We need the front half of the cover for a humanoid's right thigh, 150 a year, white and smooth, able to take a knock from a box.

The datum is the hip axis at the leg's middle plane; give x outboard, y forward, z up. A round drive, 150 mm across on the hip axis, reaches out to x = 88.5. The frame round it has a flat at y = 73 with an M3 thread at x = 17, z = 0. Lower down, two hexagon pillars end at y = 49, x = ±32.5, z = −125, each with a 4 mm long M3 stud. They are turned into your half first, and screws through the rear half then pull on them. The rear half meets yours at y = 0.

On the inboard side the hip's bracket reaches out to x = −8, and behind it lies a drum of 81 mm radius on the same axis; the thigh swings past both. Over the thigh the bracket's flange goes out to x = 23, with screw heads down to z = 92. The knee axis is at z = −310, and the shin folds backward. Only the upper screw may show.

A large double-curved shell in plain sight suits moulding, and an aluminium tool is enough for 150 a year. I use PC-ABS for its toughness, 2 mm thick and painted. The tool opens forward, so the shell drafts that way by 1 degree.

The top closes as a drum round the drive. Inboard, the shell is cut back to x = −6 at the parting and a little further in front, so it stays at least 2 mm from the bracket. Below that the edge slopes down and inward, since there the wall passes in front of the round drum.

The pillars end well forward, so their bosses are only about 20 mm long. Bosses back to the parting plane would be some 70 mm, with thick roots that sink. They hold heat-set M3 inserts and show nothing outside. The upper screw goes in from the front, in a well with a 3 mm floor on the frame's flat.

The hem slants, lower on the outboard side. Two grooves 1 mm deep mark the hip crease and the cuff.

The part in CadQuery (millimetres):

```python
"""Thigh front right. The origin is the brief's, but x points inboard and y backward; the left cover, which is built first and then mirrored, has x outboard."""

import math
import cadquery as cq

CLEAR = 3.4  # M3
BUTTON_HEAD = 5.7  # ISO 7380, M3
INSERT = (4, 4)  # heat-set inserts: diameter, length
HOUSING_D = 150
KNEE_PLATE = 10
BRACKET_RIB = 5
INNER_WEB = 12
THIGH_HALF = 27
KNEE_FACE = 22
DRUM_R, DRUM_FLAT = HOUSING_D / 2 + 2, HOUSING_D / 2 - 2
THIGH_COVER_SCREW, THIGH_POSTS = (KNEE_FACE - KNEE_PLATE / 2, 0), [(side * (THIGH_HALF + 5.5), -125) for side in (-1, 1)]
WALL = 2
SEAM = 0.15
POST_FLOOR = 3
WELL_BOSS = 9.4
DRAFT = 1
REACH = 130  # beyond the deepest half shell
PILLAR = 50  # M3 hexagon pillars between the rear half's bosses and the front half's
THIGH_SKIN = ((-352, -51, 53, -41, 44, 2.8), (-310, -56, 58, -51, 56, 3), (-270, -55, 57, -55, 64, 3), (-200, -59, 62, -63, 73, 3), (-130, -67, 73, -71, 78, 3),
              (-80, -75, 91, -76, 80, 3.8), (-45, -82, 98, -81, 82, 5.8), (0, -86, 96, -85, 85, 8.2))
THIGH_SEAM, THIGH_HEM = (-25, 0.6), (-337, -0.24)  # height in the middle, and slope across
THIGH_CUFF = 42  # a crease this far over the hem


def outline(*corners):
    """A polygon through (x, z) or (x, z, corner radius). The first corner is sharp."""
    points = [cq.Vector(*c[:2]) for c in corners]
    profile = cq.Workplane("XZ").moveTo(*corners[0][:2])
    for k in range(1, len(corners)):
        p = points[k]
        if len(corners[k]) > 2:
            radius = corners[k][2]
            a, b = (points[k - 1] - p).normalized(), (points[(k + 1) % len(points)] - p).normalized()
            half = a.getAngle(b) / 2
            start, end = p + a * (radius / math.tan(half)), p + b * (radius / math.tan(half))
            middle = p + (a + b).normalized() * (radius / math.sin(half) - radius)
            profile = profile.lineTo(start.x, start.y).threePointArc((middle.x, middle.y), (end.x, end.y))
        else:
            profile = profile.lineTo(p.x, p.y)
    return profile.close()


def barrel(rows):
    """Closes the top row as a drum about x, with the same fullness at its rim."""
    z, x0, x1, _, radius, n = rows[-1]
    more = []
    for angle in (18, 36, 52, 65, 75, 83):
        rise, half = math.sin(math.radians(angle)), radius * math.cos(math.radians(angle))
        inset = (x1 - x0) / 2 * (1 - (1 - rise**n) ** (1 / n))
        more.append((z + radius * rise, x0 + inset, x1 - inset, -half, half, n - (n - 3) * rise**2))
    return (*rows, *more)


def even(rows):
    """Rows at even steps, on curves that pass through the given ones and never overshoot them."""
    steps = [math.hypot(b[0] - a[0], max(abs(v - u) for u, v in zip(a[1:5], b[1:5]))) for a, b in zip(rows, rows[1:])]
    rates = [[(v - u) / h for u, v in zip(a, b)] for a, b, h in zip(rows, rows[1:], steps)]
    slopes = [rates[0], *([2 * p * q / (p + q) if p * q > 0 else 0 for p, q in zip(a, b)] for a, b in zip(rates, rates[1:])), rates[-1]]
    run, out, count = [sum(steps[:k]) for k in range(len(rows))], [], min(2 * len(rows) + 2, 24)
    for i in range(count):
        s = i * run[-1] / (count - 1)
        k = min(sum(r <= s for r in run), len(steps)) - 1
        t, h = (s - run[k]) / steps[k], steps[k]
        out.append([(1 + 2 * t) * (1 - t) ** 2 * a + t * (1 - t) ** 2 * h * p + t * t * (3 - 2 * t) * b + t * t * (t - 1) * h * q
                    for a, b, p, q in zip(rows[k], rows[k + 1], slopes[k], slopes[k + 1])])
    return out


def girth(z, x0, x1, y0, y1, n, count=32):
    """Points round one row. They start at a rear corner, where no seam runs."""
    points = []
    for k in range(count):
        angle = math.radians(45 + 360 * k / count)
        c, s = math.cos(angle), math.sin(angle)
        reach = (abs(c) ** n + abs(s) ** n) ** (-1 / n)
        points.append(cq.Vector((x0 + x1) / 2 + (x1 - x0) / 2 * reach * c, reach * s * (y1 if s > 0 else -y0), z))
    return points


def drafted(p, row, low, high):
    """Tapers a point of the skin along the mould's pull, which is -y."""
    _, x0, x1, _, _, _ = row
    lean = -p.y * math.tan(math.radians(DRAFT))
    return p - cq.Vector((2 * p.x - x0 - x1) / (x1 - x0), 0, (2 * p.z - low - high) / (high - low)) * lean


def skin(rows, depth=0.0):
    """The smooth solid through the rows, or the room that lies a depth under it, which is shut at the top and runs out at the bottom."""
    steps = even(rows)
    grid = rings = [girth(*row) for row in steps]
    if depth:
        rings = [[p - (ring[(j + 1) % len(ring)] - ring[j - 1]).cross(grid[min(i + 1, len(grid) - 1)][j] - grid[max(i - 1, 0)][j]).normalized() * depth
                  for j, p in enumerate(ring)] for i, ring in enumerate(grid)]
        for end, z in ((0, rows[0][0] - 0.5), (-1, rows[-1][0] - depth)):
            rings[end] = [cq.Vector(p.x, p.y, z) for p in rings[end]]
    rings = [[drafted(p, row, rows[0][0], rows[-1][0]) for p in ring] for ring, row in zip(rings, steps)]
    wires = [cq.Wire.assembleEdges([cq.Edge.makeSpline(ring, periodic=True, parameters=list(range(len(ring) + 1)))]) for ring in rings]
    return cq.Workplane(obj=cq.Solid.makeLoft(wires))


def flare(profile, start=0, angle=DRAFT):
    """An extrusion that widens from start to the reach, along -y."""
    rim, length = profile.val(), REACH + start
    wider = rim.offset2D(length * math.tan(math.radians(angle)), "intersection")[0]
    return cq.Workplane(obj=cq.Solid.makeLoft([rim.moved(cq.Location((0, start, 0))), wider.moved(cq.Location((0, -REACH, 0)))], True))


def cone(point, d, start, end, angle=DRAFT):
    length = start - end
    return cq.Workplane(obj=cq.Solid.makeCone(d / 2, d / 2 + length * math.tan(math.radians(angle)), length,
                                              cq.Vector(point[0], start, point[1]), cq.Vector(0, -1, 0)))


def pin(point, d, start, end):
    return cq.Workplane("XZ", origin=(point[0], start, point[1])).circle(d / 2).extrude(start - end)


def insert_boss(point, foot):
    """A cored boss for an M3 heat-set insert, in a cover that shows no screws."""
    floor, end = foot - (INSERT[1] + 1), foot - 70
    return cone(point, 7, foot, end, 0.6).cut(pin(point, INSERT[0], foot, floor)).cut(cone(point, INSERT[0], floor, end, -0.6))


def line(x, z, rate, rise=0):
    return (x, z + rate * x + rise)


THIGH_ROWS = barrel(THIGH_SKIN)

# The half shell, with its bosses left standing in the room
room = skin(THIGH_ROWS, WALL)
for post in THIGH_POSTS:
    room = room.cut(insert_boss(post, 1 - PILLAR))
room = room.cut(cone(THIGH_COVER_SCREW, WELL_BOSS, -DRUM_FLAT, -REACH))
front = cq.Workplane("XY").box(1200, 1200, 1200).translate((0, -SEAM - 600, 0))
cover = skin(THIGH_ROWS).intersect(front).cut(room)

# The well for an M3 button screw that goes in from outside
floor = -DRUM_FLAT - POST_FLOOR
cover = cover.cut(cone(THIGH_COVER_SCREW, BUTTON_HEAD + 0.9, floor, -REACH)).cut(pin(THIGH_COVER_SCREW, CLEAR, -DRUM_FLAT, floor))

# The inner side leaves the hip's bracket and drum free
hem = outline(line(-70, *THIGH_HEM), (-70, -365), (70, -365), line(70, *THIGH_HEM))
edge = 1 + BRACKET_RIB - INNER_WEB
hip = outline((edge, 95), (-100, 95), (-100, -DRUM_R - 8), (-60, -DRUM_R - 8, 20), (edge, -50, 12))
cover = cover.cut(flare(hem)).cut(flare(hip))

# Lines half a wall deep
core = skin(THIGH_ROWS, WALL / 2)
seam = outline(line(-20, *THIGH_SEAM), line(95, *THIGH_SEAM), line(95, *THIGH_SEAM, 1.5), line(-20, *THIGH_SEAM, 1.5))  # the crease under the hip is a groove
cuff = outline(line(-45, *THIGH_HEM, THIGH_CUFF), line(47, *THIGH_HEM, THIGH_CUFF), line(47, *THIGH_HEM, THIGH_CUFF + 1.5), line(-45, *THIGH_HEM, THIGH_CUFF + 1.5))
cover = cover.cut(flare(seam, 0, 0.6).cut(core)).cut(flare(cuff, -20, 0.6).cut(core))

result = cover.mirror("YZ")
```
